This piece carries the engine and generator of a mower above its hull floor. Datum: machine centre line (x, left positive), engine shaft (y, rearward positive).

- Support face 106 mm above the floor, which is flat and free from y = −295 to 405. Keep within x = ±200.
- Engine feet at x = ±78, y = ±122; 54 kg. It slides 25 mm forward and 28 back.
- Generator feet at x = −129, y = 214 and 334. It slides 20 mm forward and 47 back.
- Both are lowered in with M10 bolts hanging from their feet: 22.3 mm heads, 10.5 mm square necks. Nobody can reach below.
- Jack-screw lugs, feet 26 × 10 mm, stand at (−88, −182) and (−110, 168).
- Two 15 mm plates, at x = ±11.5 to 26.5, stand on it back to y = −190. Their pin, 165 mm up, is pulled forward with 6 kN. They are also welded to the hull's front wall, at y = −341. A separate 6 mm web, 102 mm high, goes in under them at y = −204 to −198.
- Belt pull 1.2 kN forward, 133 mm up.
- 300 a year.

The support face must be stiff, 106 mm up and open to bolts that arrive from above. A channel folded from one 4 mm S235 blank gives the face and both legs with two bends, and it can be welded to the floor. It is 320 mm wide and 690 mm long, which uses nearly all the flat floor.

Each foot has an 11 mm slot that stops the bolt's 10.5 mm square neck from turning, so the nut is tightened from above. The slot ends in a 24 mm keyhole for the 22.3 mm head. The generator's rear keyhole is centred 1 mm past the bed's end, so it is an open notch, which the head still passes. The keyholes lie 20 mm beyond the rear end of the working travel, 48 mm back for the engine and 67 mm for the generator, so a unit can't drop out while its belt is being tightened.

Two openings in the top and three in each leg take out 3.4 kg. They leave the metal under the feet, the jack lugs and the lift's plates. The pin's pull tips those plates forward with 990 N m and lifts them at the web, 140 mm behind the wall, with up to about 7 kN. The 4 mm top can't carry that across the 312 mm between the legs. The web takes it to the legs, which have no opening there, so it must be welded to the top and both legs before the bed goes in.

The model, in CadQuery:

```python
"""Engine bed. The engine shaft is at y = 390 and the hull floor's top face at z = 64."""

import cadquery as cq

CLEAR = {5: 5.5, 6: 6.6, 8: 9, 10: 11, 12: 13.5, 14: 15.5, 16: 17.5}
PLATE = 4  # thickness of the bed and of the hull floor
FLOOR_Z = 60
FLOOR_TOP = FLOOR_Z + PLATE
BED_Z = 170
BED_HALF = 160
BED_Y = (100, 790)
CRANK = (390, BED_Z + 133)
ENGINE_FEET = [(x, CRANK[0] + y) for x in (-78, 78) for y in (-122, 122)]
DYNAMO = (664, 285)
BRACKET_TOE = -145
DYNAMO_FEET = [(BRACKET_TOE + 16, DYNAMO[0] + y) for y in (-60, 60)]
ENGINE_TRAVEL, DYNAMO_TRAVEL, KEYHOLE_D = (-25, 28, 48), (-20, 47, 67), 24  # in the bed's slots: to put a belt on, to take it up, and to the keyholes


def channel(half, top, radius):
    """A solid block from the hull floor up to top, with its two long upper edges rounded."""
    return (
        cq.Workplane("XY", origin=(0, BED_Y[0], FLOOR_TOP))
        .box(2 * half, BED_Y[1] - BED_Y[0], top - FLOOR_TOP, centered=(True, False, False))
        .edges("|Y and >Z")
        .fillet(radius)
    )


def top_opening(x, y, width, length, radius):
    """A cutter for a rounded rectangle in the top of the bed."""
    return (
        cq.Workplane("XY", origin=(x, y, BED_Z))
        .box(width, length, 2 * PLATE)
        .edges("|Z")
        .fillet(radius)
    )


def make_engine_bed():
    radius = 1.25 * PLATE
    bed = channel(BED_HALF, BED_Z, radius + PLATE).cut(channel(BED_HALF - PLATE, BED_Z - PLATE, radius))

    for feet, (slack, _, keyhole) in ((ENGINE_FEET, ENGINE_TRAVEL), (DYNAMO_FEET, DYNAMO_TRAVEL)):
        for x, y in feet:
            bed = bed.cut(top_opening(x, y + (slack + keyhole) / 2, CLEAR[10], keyhole - slack + CLEAR[10], 0.5))
            bed = bed.cut(cq.Workplane("XY", origin=(x, y + keyhole, BED_Z)).circle(KEYHOLE_D / 2).extrude(-PLATE))
    bed = bed.cut(top_opening(0, CRANK[0], 100, 200, 20))
    bed = bed.cut(top_opening(25, DYNAMO[0] + 15, 190, 150, 20))

    for y in (CRANK[0] - 98, CRANK[0] + 98, DYNAMO[0] - 10):
        window = (
            cq.Workplane("XY", origin=(0, y, FLOOR_TOP + 48))
            .box(2 * BED_HALF, 160, 64)
            .edges("|X")
            .fillet(16)
        )
        bed = bed.cut(window)
    return bed


result = make_engine_bed()
```
